Left and right alike, this rail joins a spraying drone's arm brackets (outside) to its cross members (inside). Datum: the middle of its section, 7.5 ahead of mid-length; y forward, z up, mm. Side faces 28 apart; top and bottom 60. Ends at y 316 and −331, tops leaning 3.5° forward.

M6 bolts cross at (284.1, 18.8), (281.9, −18.1), (−299.2, −19.2), (−323.1, −17.7), (−272.9, 17.7), (−248.9, 17.7), (−275.2, −19.2), (−251.2, −19.2). Six more wear 8 mm locating sleeves outside: (308.1, 17.4), (305.8, −19.6), (260.2, 20.8), (257.9, −17.1), (−296.9, 17.7), (−320.8, 19.2). Nuts, 10 mm across flats, hold the bolts at (260.2, 20.8) and (257.9, −17.1) against the inner face.

Cables enter and run inside: 22 mm at (278, 0.7), (−306, 0); 18 mm at (−106, −1); and both open ends. M4 inserts, 6 mm: y 110 and −160, z ±19; (−204.3, 18.7), (−197.8, −18.7). M4 screws: top y −114, −66, 92, 132; bottom −132, −88.

Bending 310 N m. Pesticide. 60,000 yearly.

A constant section with cables inside and threads along its edges suits an extrusion, sawn to length. I choose 6063-T6, anodised against the pesticide.

The walls are 1.8 mm. Two webs make three cells. The middle one, 23.6 mm high, carries the cables. The outer ones lie on the bolt lines and leave room for spacers, so that the M6 bolts do not crush the walls. A rib 8 mm wide inside top and bottom gives the M4 screws 5 mm of thread.

The weakest sections in mid-length are at the M4 screw holes, with about 167,000 mm⁴ and 31.4 mm to the drilled edge: 310 N m × 31.4 mm / 167,000 mm⁴ = 58 MPa, well within the alloy.

The sleeve seats are reamed 8 mm in both side faces, though each beam uses only one face. That lets the same beam serve left and right. But the two nuts on the inner face then sit over 8 mm holes. Alone, each would bear on a ring at most 1 mm wide, sink in and let the arm bracket's bolts slacken. So I put a stainless M6 washer under each, 12 mm across and 1.6 mm thick, which widens the ring to 2 mm and adds 1.6 mm to the bolt's grip. The sawn edges are broken by 0.4 mm, outside and round the middle cell, whose edges, if left sharp, could chafe through the cables at both ends.

CAD program (build123d, mm):

```python
"""Side beam."""

from math import cos, radians, tan
from build123d import *

CUT = Mode.SUBTRACT
BOTH = (1, -1)
X = Vector(1, 0, 0)
Z = Vector(0, 0, 1)
SIDE = Plane.XZ  # outlines in x and z; heights run toward -y
FRAME_SLOPE, FRAME_Y, FRAME_Z = 10, 32, 553.5
FRAME = Pos(0, FRAME_Y, FRAME_Z) * Rot(-FRAME_SLOPE, 0, 0)
BEAM_W = 28
BEAM_H = 60
BEAM_WALL = 1.8
BEAM_ENDS = (-331, 316)
CROSS_Y = {1: 295, -1: -310}  # keys: 1 front, -1 rear
CROSS_SLOPE, CORNER_BOLTS = 13.5, [(12 * i, 18.5 * j) for j in BOTH for i in BOTH]
BOLT_PITCH = 24
HEEL_BOLTS = [(-36, 19 * i) for i in BOTH]
DOWEL_D = 8
FEED_Y, FEED_Z, FEED_D, BRANCH_Y, BRANCH_Z, BRANCH_D = {1: 278, -1: -306}, {1: 0.67, -1: 0}, 22, -106, -1, 18  # harness holes
CRADLE_Y = {1: -160, -1: 110}
CRADLE_SCREWS = (19, -19)
GUIDE_Y = -166
CELL_Y = -90
CELL_SCREWS = (-24, 24)
STOP_Y, STOP_SCREWS = 112, (-20, 20)
VALVE_Y, VALVE_SCREWS = -110, (-22, 22)
ARM_Y = 289
PIN_PITCH = {1: FRAME_SLOPE - CROSS_SLOPE, -1: 3}


def rect(x0, x1, y0, y1):
    return [(x0, y0), (x1, y0), (x1, y1), (x0, y1)]


def centred(w, h):
    return rect(-w / 2, w / 2, -h / 2, h / 2)


def outline(points, r=0, grow=0, z=0):
    """A polygon with rounded corners, moved outward by grow. A third number in a point is its own radius."""
    corners = [Vector(p[0], p[1], z) for p in points]
    hand = 1 if sum(a.cross(b).Z for a, b in zip(corners, corners[1:] + corners[:1])) > 0 else -1
    runs = []
    for k, p in enumerate(corners):
        a, b = (p - corners[k - 1]).normalized(), (corners[(k + 1) % len(corners)] - p).normalized()
        p += (a + b).cross(Z) * (hand * grow / (1 + a.dot(b)))
        radius, half = points[k][2] if len(points[k]) > 2 else r, radians(a.get_angle(b)) / 2
        if radius:
            radius = max(radius + grow * (1 if a.cross(b).Z * hand > 0 else -1), 0.3)
            runs.append((p - a * radius * tan(half), p + (b - a).normalized() * radius * (1 / cos(half) - 1), p + b * radius * tan(half)))
        else:
            runs.append((p,))
    edges = []
    for k, run in enumerate(runs):
        edges += [Edge.make_line(runs[k - 1][-1], run[0])] + ([Edge.make_three_point_arc(*run)] if len(run) > 1 else [])
    return Wire(edges)


def pad(points, z0, z1, r=0, draft=1, back=None, grow=0, on=Plane.XY, mode=Mode.ADD):
    """An outline extruded from z0 to z1, narrowing by the draft; with back, also from z0 the other way."""
    levels = (z0, z1) if back is None else (back, z0, z1)
    add(on * Solid.make_loft([outline(points, r, grow - abs(z - z0) * tan(radians(draft)), z) for z in levels], ruled=True), mode=mode)


def hole(at, along, d, depth, tap=0, ream=False):
    """A drilled hole; tap is the length of its thread of size d."""
    return dict(at=Vector(at), along=Vector(along), d=d, depth=depth, tap=tap, ream=ream)


TAP_DRILL = {3: 2.5, 4: 3.3, 5: 4.2, 6: 5, 8: 6.8}


def drill(holes):
    """Cuts the holes, each with its drill's point."""
    tools = []
    for h in holes:
        r = (TAP_DRILL[h["d"]] if h["tap"] else h["d"]) / 2
        step = [(h["d"] / 2, h["tap"]), (r, h["tap"])] if h["tap"] else []
        profile = [(0, -1), (h["d"] / 2, -1), *step, (r, h["depth"]), (0, h["depth"] + 0.6 * r)]
        tools.append(Plane(h["at"], z_dir=h["along"]) * Solid.revolve(Plane.XZ * Face(outline(profile)), 360, Axis.Z))
    add(tools, mode=CUT)


def spot(place, *point):
    return (place * Pos(*point)).position


def level(plane, y):
    """The height of a plane that slopes along y."""
    return plane.origin.Z - (y - plane.origin.Y) * plane.z_dir.Y / plane.z_dir.Z


CROSS = {1: Pos(spot(FRAME * Pos(0, ARM_Y, 0) * Rot(PIN_PITCH[1], 0, 0), 0, CROSS_Y[1] - ARM_Y, 0)), -1: Pos(spot(FRAME, 0, CROSS_Y[-1], 0))}
CROSS_PORTS = [tuple(spot(Rot(-CROSS_SLOPE, 0, 0), 0, y, z))[1:] for y, z in CORNER_BOLTS]
BEAM_BOLTS = {end: [tuple(spot(FRAME.inverse() * CROSS[end], 0, y, z))[1:] for y, z in CROSS_PORTS] for end in BOTH}
FRONT_HEEL = [tuple(spot(FRAME.inverse() * CROSS[1] * Rot(-CROSS_SLOPE, 0, 0), 0, y, z))[1:] for y, z in HEEL_BOLTS]
INNER_BOLTS = [(y + k * BOLT_PITCH, z) for y, z in BEAM_BOLTS[-1][::2] for k in (1, 2)]  # into the rear brackets
DOWELS = {1: BEAM_BOLTS[1][::2] + FRONT_HEEL, -1: BEAM_BOLTS[-1][:2]}  # sleeves round these bolts locate each arm bracket; the heel bolts' nuts stand on 12 mm washers over the unused seats
MITRE, EDGE_BREAK = CROSS_SLOPE - FRAME_SLOPE, 0.4
BEAM_CUTS = [Plane((0, y, 0), x_dir=X, z_dir=(0, -i, i * tan(radians(MITRE)))) for y, i in zip(BEAM_ENDS, BOTH)]
GUIDE_BOLTS = [level(Plane(FRAME), GUIDE_Y) + 19 * i for i in BOTH]
GUIDE_HOLES = [tuple(spot(FRAME.inverse(), 0, GUIDE_Y, z))[1:] for z in GUIDE_BOLTS]
BEAM_HOLES = [hole((BEAM_W / 2, y, z), -X, d, BEAM_W + 1) for d, y, z in (
    *[(6.6, y, z) for y, z in BEAM_BOLTS[1] + BEAM_BOLTS[-1] + INNER_BOLTS if (y, z) not in DOWELS[1] + DOWELS[-1]],
    *[(FEED_D, FEED_Y[end], FEED_Z[end]) for end in BOTH], (BRANCH_D, BRANCH_Y, BRANCH_Z),
    *[(6, y, z) for y in CRADLE_Y.values() for z in CRADLE_SCREWS],
    *[(6, y, z) for y, z in GUIDE_HOLES])]
BEAM_HOLES += [hole((i * BEAM_W / 2, y, z), -i * X, DOWEL_D, 5, ream=True) for i in BOTH for y, z in DOWELS[1] + DOWELS[-1]]
BEAM_HOLES += [hole((0, y + dy, up * BEAM_H / 2), -up * Z, 4, 10, tap=8) for up, y, screws in ((1, CELL_Y, CELL_SCREWS), (1, STOP_Y, STOP_SCREWS), (-1, VALVE_Y, VALVE_SCREWS)) for dy in screws]


CABLE_CELL = centred(BEAM_W - 2 * BEAM_WALL, 23.6)


def beam_section():
    """Three cells: the middle one carries the harness, the outer ones the bolts' spacers, and the ribs take threads."""
    w, h = BEAM_W / 2 - BEAM_WALL, BEAM_H / 2 - BEAM_WALL
    outer_cells = [outline([(x, i * z) for x, z in ((-w, 13.1), (w, 13.1), (w, h), (4, h), (4, 25), (-4, 25), (-4, h), (-w, h))], 0.5) for i in BOTH]
    return Face(outline(centred(BEAM_W, BEAM_H), 2), [outline(CABLE_CELL, 1), *outer_cells])


with BuildPart() as p:
    extrude(SIDE * beam_section(), 400, both=True)
    for cut in BEAM_CUTS:
        split(bisect_by=cut, keep=Keep.BOTTOM)
        with BuildPart(mode=CUT):  # breaks the sawn end's outer edge
            pad(centred(2 * BEAM_W, 2 * BEAM_H), -2 * EDGE_BREAK, EDGE_BREAK, draft=0, on=cut)
            pad(centred(BEAM_W, BEAM_H), -2 * EDGE_BREAK, EDGE_BREAK, 2, 45, grow=EDGE_BREAK, on=cut, mode=CUT)
        pad(CABLE_CELL, -2 * EDGE_BREAK, EDGE_BREAK, 1, -45, grow=-EDGE_BREAK, on=cut, mode=CUT)  # breaks the middle cell's edge, where the cables pass
    drill(BEAM_HOLES)

result = p.part
```
